The plastic end panels of a robot need support behind each of their side screws: four places per robot, 1,200 supports a year.

Work from the panel's outer skin at the screw, with distances measured inward and heights from the top of the 10 mm steel floor plate. The M4 screw is 61 mm up and enters square to the panel, which is 3 mm thick and leans inward by 7° toward the top. A steel rim stands round the plate's edge. It is 20 mm high, and its inner face lies 2 mm outside the datum. The floor is free for 45 mm inward.

Someone will push or kick the panel; allow 150 N at the screw. The panel comes off often for repair, so the thread must last.

The support has to meet a leaning panel yet stay behind an upright rim. A straight leaning strip would run into the rim near the floor. So I bend a strip twice: a flat foot, an upright part that passes the rim with 2.7 mm to spare, and a top that leans by 7° to lie flat behind the panel.

It is S235, 4 mm thick and 20 mm wide. At the lower bend, 150 N acts on a 57 mm arm: 8.6 Nm, or 160 MPa. At the first screw hole only 15.5 mm of width is left, and the foot sees about 215 MPa against a yield of 235.

- The foot reaches 40 mm inward and has two 4.5 mm holes in line for its screws.
- At the panel screw a 5.4 mm hole, square to the leaning face, takes a steel clinch nut. Its thread outlasts one cut in the strip when the panel comes off often.
- The inner bend radius equals the thickness, 4 mm.

The strip is zinc plated.

The model, in OpenSCAD:

```openscad
// Panel post. X = 0 is the panel's outer skin at the screw, and X points outward. Z = 0 is the ground, so the top of the floor plate is at Z = 35.

$fn = 96;
eps = 0.1;

UNDERSIDE = 25;
BASE_T = 10;
BASE_TOP = UNDERSIDE + BASE_T;
WALL = 3;
PANEL_LEAN = 7;
SLOT_Z = 76;
PANEL_SCREW = [297, 96];
STAY_T = 4;
POST_W = 20;
POST_FOOT = 40;
POST_HOLES = [22, 33];
CLEAR_M4 = 4.5;   // ISO 273 clearance hole
CLINCH_M4 = 5.4;  // self-clinching nut: hole

POST_BACK = WALL + STAY_T + 0.06;
STAY_LINE = BASE_TOP + STAY_T / 2;
STAY_BEND = 1.5 * STAY_T;

// A point on the middle line of a stay that leans with the panel, and whose far face lies so far behind the skin at that height.
function leaning(back, height, z) =
    [(STAY_T / 2 - back) / cos(PANEL_LEAN) + (height - z) * tan(PANEL_LEAN), z];

// Points along an arc, from one angle to another.
function arc(centre, r, from, to) =
    let (n = max(2, ceil($fn * abs(to - from) / 360)))
    [for (i = [0:n]) let (a = from + (to - from) * i / n) centre + r * [cos(a), sin(a)]];

// The bent sheet seen on edge: X outward, Y up.
module panel_post_profile() {
    knee = leaning(POST_BACK, PANEL_SCREW[1], SLOT_Z);
    top = leaning(POST_BACK, PANEL_SCREW[1], PANEL_SCREW[1] + 10);
    half = STAY_T / 2 * [cos(PANEL_LEAN), sin(PANEL_LEAN)];

    // Centres of the two bends
    foot_bend = [knee[0] - STAY_BEND, STAY_LINE + STAY_BEND];
    knee_bend = [knee[0] - STAY_BEND, knee[1] - STAY_BEND * tan(PANEL_LEAN / 2)];
    outer = STAY_BEND + STAY_T / 2;
    inner = STAY_BEND - STAY_T / 2;

    polygon(concat(
        [[-POST_FOOT, BASE_TOP]],
        arc(foot_bend, outer, -90, 0),
        arc(knee_bend, outer, 0, PANEL_LEAN),
        [top + half, top - half],
        arc(knee_bend, inner, PANEL_LEAN, 0),
        arc(foot_bend, inner, 0, -90),
        [[-POST_FOOT, BASE_TOP + STAY_T]]
    ));
}

module post() {
    difference() {
        rotate([90, 0, 0])
            linear_extrude(height = POST_W, center = true)
                panel_post_profile();

        // Screws in the foot
        for (x = POST_HOLES)
            translate([-x, 0, BASE_TOP - eps])
                cylinder(d = CLEAR_M4, h = STAY_T + 2 * eps);

        // Clinch nut for the panel screw, square to the leaning panel
        translate([0, 0, PANEL_SCREW[1]])
            rotate([0, 90 - PANEL_LEAN, 0])
                translate([0, 0, -POST_BACK - eps])
                    cylinder(d = CLINCH_M4, h = POST_BACK + eps);
    }
}

post();
```
